Encloses the tachometer on the back of a motor. z = 0 is the motor's rear face; angles from straight down, counter-clockwise seen from the rear.
- Motor spigot: 48.9 mm, 2.5 long. Two M3 × 55 cap screws at radius 20.5, 8 and 172 degrees, hold into threads starting at z = 2.5, 8 deep.
- Field ring, 48.9 outside, and magnets inside it, down to 31 bore; both end at z = 29. Two 3 mm pins at radius 19, ±149.5 degrees, clock the magnets and need 5 mm of hold behind them.
- Brush holders at ±90 degrees, z = 40.5: body 12.3, head 14 seated at radius 26.2, a 2.3 mm rib 3 long, 5.75 rearward of the holder's axis.
- Connector 4.2 × 5.5 at radius 19, -19 degrees; its leads need room to z = 53.5.
- Rear cover 50.9 × 3, two M3 × 8 countersunk screws at radius 20.5, 45 and 225 degrees; it must lift off easily.

Stay within the motor's 73 mm diameter. Only light loads. 500 yearly.

Field and brushes must sit true to the motor's spigot, so the outside and the 49 and 33 mm bores are turned in one chucking from 6061-T6. The mill adds the brush seats, holes and channel.

A 49 mm bore takes the spigot and the field ring. It ends in one shoulder at z = 29, where ring and magnets both stop, and the pins stand in that shoulder. Behind it the bore narrows to 33 mm, which leaves 10.75 mm of wall for the brush seats and screws. The outside is 54.5 mm, so 2.75 mm remains round the ring.

An 8 mm wide channel lets the connector through. The cover lies flush in a 51 mm recess, its seat at z = 54, clear of the leads. A notch 6 mm wide, cut 1.5 mm below that seat, lets a screwdriver lift it. The notch stops short of the inner bore, so it doesn't let dust in. The long screws' heads sink 3.5 mm, and their tips reach 7 mm into the threads.

CAD program (FreeCAD, mm):

```python
"""Tach housing."""

import math
import FreeCAD as App
import Part
from FreeCAD import Vector

EDGE = 0.3  # broken edge
LEAD_IN = 0.5  # lead-in chamfer of seats and rims
PITCH = {3: 0.5, 4: 0.7, 5: 0.8}  # metric coarse threads
CLEARANCE = {3: 3.4, 4: 4.5, 5: 5.5}
BOLT_ANGLES = (8, 172)
STOP_D = 3
WAY_R = 19
WAY_ANGLE = -19
HOUSING_D, HOUSING_L = 54.5, 57
RING_SEAT_D, RING_SEAT_END, REAR_BORE = 49, 29, 33  # ring and magnets stop on one shoulder
TACH_MAGNET_ARC = 110
TACH_STOP_R, TACH_STOP_DEPTH = 19, 5  # a spring pin in that shoulder clocks each magnet
STAY_M = 3
STAY_R = 20.5
STAY_ANGLES = BOLT_ANGLES
CHANNEL_W = 8  # passes the connector
STAY_SINK_D = 6
STAY_SINK = 3.5
COVER_D = 51
COVER_T = 3
COVER_M = 3
COVER_R = 20.5
COVER_ANGLES = (45, 225)
COVER_THREAD = 6.5
PRY_W, PRY_DEPTH, PRY_ANGLE = 6, 1.5, 75  # lets a screwdriver under the cover
TACH_BRUSH = dict(z=40.5, spot=14.5, seat=26.2, head=14, top=32.5, bore=12.5)
KEY_SEAT_D, KEY_L = 2.5, 3  # a rib under the holder's head clocks it
SIDES = (-1, 1)
COVER_SEAT = HOUSING_L - COVER_T
HOUSING_OUTSIDE = [(HOUSING_D, 0), (HOUSING_D, HOUSING_L, LEAD_IN)]
HOUSING_RECESS = [(COVER_D, HOUSING_L, EDGE), (COVER_D, COVER_SEAT), (REAR_BORE, COVER_SEAT, EDGE)]
HOUSING_BORE = [(REAR_BORE, RING_SEAT_END, LEAD_IN), (RING_SEAT_D, RING_SEAT_END), (RING_SEAT_D, 0, LEAD_IN)]
TACH_STOP_ANGLES = [side * (90 + TACH_MAGNET_ARC / 2 + math.degrees(math.asin(STOP_D / 2 / TACH_STOP_R))) for side in SIDES]
X = Vector(1, 0, 0)
Z = Vector(0, 0, 1)
DOWN = Vector(0, 0, -1)


def polar(radius, angle):
    return radius * math.cos(math.radians(angle)), radius * math.sin(math.radians(angle))


def ring_of(radius, angles, z=0):
    return [Vector(*polar(radius, angle), z) for angle in angles]


def chamfered(corners):
    """The (diameter, z) points of a closed outline, with its chamfers cut."""
    points = []
    for k, (d, z, *size) in enumerate(corners):
        if not size:
            points.append((d, z))
            continue
        for other in (corners[k - 1], corners[(k + 1) % len(corners)]):
            share = size[0] / math.hypot((other[0] - d) / 2, other[1] - z)
            points.append((d + (other[0] - d) * share, z + (other[1] - z) * share))
    return points


def half_section(corners):
    points = [Vector(d / 2, 0, z) for d, z in chamfered(corners)]
    return Part.Face(Part.makePolygon(points + points[:1]))


def slot(start, end, width, angle, z, height):
    """A round-ended slot whose end centres lie at those radii."""
    r = width / 2
    a, b = Vector(start, -r, z), Vector(end, -r, z)
    c, d = Vector(end, r, z), Vector(start, r, z)
    outline = Part.Wire([
        Part.LineSegment(a, b).toShape(),
        Part.Arc(b, Vector(end + r, 0, z), c).toShape(),
        Part.LineSegment(c, d).toShape(),
        Part.Arc(d, Vector(start - r, 0, z), a).toShape(),
    ])
    return Part.Face(outline).extrude(Vector(0, 0, height)).rotated(Vector(), Z, angle)


def drill_depth(m, thread):
    """Depth of the tap drill under a blind thread."""
    return thread + 3 * PITCH[m]


def tapped_hole(m, thread):
    """A blind tapped hole that runs down from z = 0."""
    hole = Part.makeCylinder(m / 2, thread, Vector(), DOWN)
    drill = Part.makeCylinder((m - PITCH[m]) / 2, drill_depth(m, thread), Vector(), DOWN)
    return hole.fuse(drill).removeSplitter()


def holder_bore(b):
    """Reamed seat of a brush holder with its spot face and the notch for its rib, along z from the motor's axis."""
    bore = half_section([
        (0, 0), (b["bore"], 0), (b["bore"], b["seat"], EDGE),
        (b["spot"], b["seat"]), (b["spot"], b["top"]), (0, b["top"]),
    ]).revolve(Vector(), Z, 360)
    key = (b["head"] - KEY_SEAT_D) / 2  # from the holder's axis
    notch = Part.makeCylinder(KEY_SEAT_D / 2, KEY_L + LEAD_IN, Vector(0, key, b["seat"]), DOWN)
    return bore.fuse(notch).removeSplitter()


housing = half_section(HOUSING_OUTSIDE + HOUSING_RECESS + HOUSING_BORE).revolve(Vector(), Z, 360)

bore = holder_bore(TACH_BRUSH).rotated(Vector(), X, 90)  # faces -y
for side in SIDES:
    turned = bore.rotated(Vector(), Z, 90 * side + 90)
    housing = housing.cut(turned.translated(Vector(0, 0, TACH_BRUSH["z"])))

for p in ring_of(STAY_R, STAY_ANGLES, COVER_SEAT):
    housing = housing.cut(Part.makeCylinder(CLEARANCE[STAY_M] / 2, COVER_SEAT - RING_SEAT_END, p, DOWN))
    housing = housing.cut(Part.makeCylinder(STAY_SINK_D / 2, STAY_SINK, p, DOWN))

for p in ring_of(TACH_STOP_R, TACH_STOP_ANGLES, RING_SEAT_END):
    housing = housing.cut(Part.makeCylinder(STOP_D / 2, TACH_STOP_DEPTH, p))

housing = housing.cut(slot(0, WAY_R, CHANNEL_W, WAY_ANGLE, RING_SEAT_END, COVER_SEAT - RING_SEAT_END))
housing = housing.cut(slot(COVER_D / 2, COVER_D / 2 + PRY_W, PRY_W, PRY_ANGLE, HOUSING_L, -COVER_T - PRY_DEPTH))

for p in ring_of(COVER_R, COVER_ANGLES, COVER_SEAT):
    housing = housing.cut(tapped_hole(COVER_M, COVER_THREAD).translated(p))

result = housing.removeSplitter()
Part.show(result)
```
